- Enters a lip seal near the end of an air piston's stroke and throttles the trapped air more tightly as it goes.
- Datum: the piston hub's face, z = 0, outward positive.
- It slides over a 19.95 mm shaft whose neck, 17 mm wide, runs from z = 0 to 2.15. It must be held there without screws and free to centre itself.
- The seal's lip is 25 mm wide when free. At the end of stroke it stands at z = 4.5, and cushioning should take about 22 mm.
- Cavity beyond the seal: 28 mm wide, to z = 30 at least.
- A soft lip, about 27 to 28 mm across, presses on its piston side.
- Air at 6 bar, 12 at most; up to 1 m/s; -10 to +70 °C.
- At 6 bar, a load of 10 kg that arrives at 0.6 m/s must be slowed until less than 1 J is left, which the rubbery buffers on the piston bear.
- 40,000 yearly.

Nearly 22 mm of cushioning beyond z = 4.5, plus a 2 mm lead-in, gives a sleeve 28 mm long. It is 26 mm across, which sets the seal's lip by 0.5 mm.

The throttle is six slots in the outside. Each starts 1.5 mm wide and shallow and runs out over about 9 mm, while a fine vee in its floor continues to the flange. The open area falls from about 4 mm² to about 1 mm², with nothing to adjust. Slots like these cost nothing in a mould and would be slow to cut, so the boss is injection moulded in acetal, which also slides well in the seal.

An inner lip, 2 mm thick with a 17.3 mm bore, is trapped in the neck with 0.15 mm of end play. The boss can shift sideways and centre itself. A 30 mm flange covers the soft lip.

The model, in build123d:

```python
"""Cushion boss. Its flange faces the piston at z = 0. Its slots give the trapped air less room the deeper it enters the seal."""

from math import radians, tan
from build123d import *

CUSHION_L = 22  # at each end
LEAD_ANGLE = 20  # of the lead-in that opens the seal's lip
BREAK = 0.3  # broken edges
BOSS_D, BOSS_BORE, BOSS_L = 26, 20.25, CUSHION_L + 6
BOSS_LEAD = 2
BOSS_LIP_D, BOSS_LIP_H = 17.3, 2
BOSS_FLANGE_D, BOSS_FLANGE_H = 30, 1.3
SLOTS, SLOT_W, SLOT_DEPTH, SLOT_L = 6, 1.5, 0.6, 12  # at 6 bar they bring 10 kg at 0.6 m/s under the 1 J that the buffers bear
VEE_DEPTH, VEE_END_DEPTH = 0.6, 0.4
MOULD_DRAFT, MOULD_R = 0.6, 0.5


def rise(length, angle):
    """What a face that leans by this angle gains over this length."""
    return length * tan(radians(angle))


def half_section(*points, rounded=(), radius=0):
    """A closed outline of (radius, z), to be revolved about Z, with some of its corners rounded."""
    with BuildSketch(Plane.XZ) as sketch:
        Polygon(*points, align=None)
        for corner in rounded:
            fillet(sketch.vertices().sort_by_distance((*corner, 0))[0], radius)
    return sketch.sketch


def rims(part, d):
    """The circular edges of this diameter."""
    return part.edges().filter_by(GeomType.CIRCLE).filter_by(lambda edge: abs(2 * edge.radius - d) < 1e-4)


root = BOSS_D / 2 + rise(BOSS_L - BOSS_FLANGE_H, MOULD_DRAFT)
mouth = BOSS_BORE / 2 + rise(BOSS_L, MOULD_DRAFT)
corners = [(root, BOSS_FLANGE_H), (BOSS_BORE / 2, BOSS_LIP_H)]
with BuildPart() as boss:
    revolve(half_section((BOSS_LIP_D / 2, 0), (BOSS_FLANGE_D / 2, 0), (BOSS_FLANGE_D / 2, BOSS_FLANGE_H), corners[0],
                         (BOSS_D / 2, BOSS_L - BOSS_LEAD), (BOSS_D / 2 - rise(BOSS_LEAD, LEAD_ANGLE), BOSS_L), (mouth, BOSS_L),
                         corners[1], (BOSS_LIP_D / 2, BOSS_LIP_H), rounded=corners, radius=MOULD_R), Axis.Z)
    chamfer(rims(boss, 2 * mouth), BREAK)
    with BuildPart(mode=Mode.PRIVATE) as slot:
        # Wide and shallow at the leading end, running out
        with BuildSketch(Plane.XY.offset(BOSS_L)):
            with Locations((BOSS_D / 2 - SLOT_DEPTH, 0)):
                Rectangle(SLOT_W, SLOT_W, align=(Align.MIN, Align.CENTER))
        with BuildSketch(Plane.XY.offset(BOSS_L - SLOT_L)):
            with Locations((root, 0)):
                Rectangle(SLOT_W, SLOT_W - 2 * rise(SLOT_L, 2 * MOULD_DRAFT), align=(Align.MIN, Align.CENTER))
        loft(ruled=True)
        # A fine vee along its floor, and on to the flange
        for z, tip in ((BOSS_L, BOSS_D / 2 - VEE_DEPTH), (BOSS_FLANGE_H, root - VEE_END_DEPTH)):
            with BuildSketch(Plane.XY.offset(z)):
                Polygon((tip, 0), (tip + SLOT_W / 2, -SLOT_W / 2), (tip + SLOT_W / 2, SLOT_W / 2), align=None)
        loft(ruled=True)
    with PolarLocations(0, SLOTS):
        add(slot.part, mode=Mode.SUBTRACT)

result = boss.part
```
